- The part joins the shaft of a welded machine column to the wider head that stands on it.
- Below: a box, 465 mm wide and 540 mm deep outside. Its side walls are 15 mm thick, its front and rear 10 mm.
- Above: two upright 15 mm webs in line with the side walls, and a 10 mm front plate in line with the front.
- Load: up to 26 kN down and 10 kN·m tipping the head forward, plus shaking from the axes.
- Cables and hoses pass up through it in a bundle, centred across the width and 250 mm behind the front face. Give them 200 mm.
- The column is stress relieved after welding. Two per machine, 24 a year.

Walls above and below stand in line, so the load passes straight through the plate's thickness and doesn't bend it. Over some 20,000 mm² of wall, 26 kN is little more than 1 MPa, and the tipping moment adds about 5. The plate's real work is to hold the box square and to give both sets of walls a flat face to weld to.

A 10 mm plate of S355 does that. It measures 465 x 540 mm, the full outside of the shaft, so the lower walls end under it and the upper ones stand on it.

The only opening is a round 200 mm hole for the cables, centred 250 mm from the front edge. A larger window would save weight but would weaken the plate just where it ties four walls together. It is laser cut and needs no machining.

The part in CadQuery (millimetres):

```python
"""Column waist."""

import cadquery as cq

COLUMN_X = (1268, 1733)
SKIN_T = 10
WAIST_Y = 540
CABLE_HOLE_D = 200
CABLE_HOLE_Y = 250


def size(span):
    return span[1] - span[0]


result = (
    cq.Workplane("XY")
    .center(0, WAIST_Y / 2)
    .rect(size(COLUMN_X), WAIST_Y)
    .center(0, CABLE_HOLE_Y - WAIST_Y / 2)
    .circle(CABLE_HOLE_D / 2)
    .extrude(SKIN_T / 2, both=True)
)
```
